- Hangs the front end of a cylindrical electronics housing between two float shelves of an underwater vehicle.
- Datum: the housing's axis.
- The housing's end flange is 142 mm across. Its rear face has two M4 threads on a 65 mm radius, 30° either side of straight down.
- Behind that flange runs the housing's tube, 110 mm outside, as extruded. It must not be gripped.
- The shelves' undersides lie 27 mm below the axis. One M5 screw comes down through each, 84.5 mm either side, and reaches 11 mm below the shelf.
- A thruster outlet takes the space beyond 95 mm either side.
- Load: half of a 2.9 kg housing, tripled for knocks, so about 43 N.
- Always wet; 10 a year.

Everything this part joins can be reached from one flat plate, so I cut it by laser from 10 mm 6061 and only drill and tap afterwards. Ten millimetres is set by the M5 threads, which enter the plate's edge and keep 2.5 mm of metal on each side.

A ring 15 mm wide follows the flange's outline. Its bore is 112 mm, 1 mm clear of the tube all round, so the flange's two M4 screws carry the housing. The ring stops 22 mm above the axis. The opening there is about 106 mm, narrower than the tube, so the saddle goes on endways.

Two wings, 12 mm deep and 93 mm long from the axis, meet the shelves. Each takes 21.5 N about 19 mm from its root: 410/240 = 1.7 MPa, so stiffness and thread length rule here, not strength. Radii of 8 mm blend the wings' undersides into the ring.

The part in CadQuery (millimetres):

```python
"""Saddle."""

import math
import cadquery as cq

CLEAR = {2: 2.4, 2.5: 2.9, 3: 3.4, 4: 4.5, 5: 5.5}  # clearance holes, ISO 273
SIDES = (1, -1)


def polar(r, degrees):
    return r * math.cos(math.radians(degrees)), r * math.sin(math.radians(degrees))


BAND = (236, 256)  # heights, above the vehicle's base, of the band of its side plates that carries the shelves
ROW_Z = sum(BAND) / 2
SADDLE_T = 10
SADDLE_WING = (93, 12)  # reach and depth
SADDLE_SCREW_X = 84.5
SADDLE_HORN = 22  # above the tube's axis
SEAT_PLAY = 2  # of the tube, as extruded, in the saddle; the flange carries it
SHELF_T = 12
SHELF_Z = ROW_Z - SHELF_T / 2
UPPER_Z = 267
UPPER_TUBE = 110
UPPER_FLANGE = 142
UPPER_MOUNT_R = 65
MOUNT_ANGLE = 30  # of the two screws that hold a flange, from straight down

reach, depth = SADDLE_WING
top = SHELF_Z - UPPER_Z
bottom = top - depth

wings = (
    cq.Workplane("XY")
    .center(0, top - depth / 2)
    .rect(2 * reach, depth)
    .extrude(SADDLE_T)
    .edges("|Z")
    .edges("<Y")
    .fillet(3)
)

# disc and wings, blended where they meet underneath
saddle = (
    cq.Workplane("XY")
    .circle(UPPER_FLANGE / 2)
    .extrude(SADDLE_T)
    .union(wings)
    .edges("|Z")
    .edges(
        cq.selectors.BoxSelector(
            (-UPPER_FLANGE / 2, bottom - 1, -1),
            (UPPER_FLANGE / 2, bottom + 1, SADDLE_T + 1),
        )
    )
    .fillet(8)
)

# seat of the tube, open above the horns
seat = cq.Workplane("XY").circle((UPPER_TUBE + SEAT_PLAY) / 2).extrude(SADDLE_T)
opening = (
    cq.Workplane("XY", origin=(0, SADDLE_HORN, 0))
    .box(UPPER_FLANGE, UPPER_FLANGE, SADDLE_T, centered=(True, False, False))
)
saddle = saddle.cut(seat).cut(opening).edges("|Z").edges(">Y").fillet(3)

mount_holes = (
    cq.Workplane("XY")
    .pushPoints([polar(UPPER_MOUNT_R, 270 + s * MOUNT_ANGLE) for s in SIDES])
    .circle(CLEAR[4] / 2)
    .extrude(SADDLE_T)
)
wing_holes = (
    cq.Workplane("XZ", origin=(0, top, SADDLE_T / 2))
    .pushPoints([(s * SADDLE_SCREW_X, 0) for s in SIDES])
    .circle(5 / 2)
    .extrude(depth)
)

result = saddle.cut(mount_holes).cut(wing_holes)
```
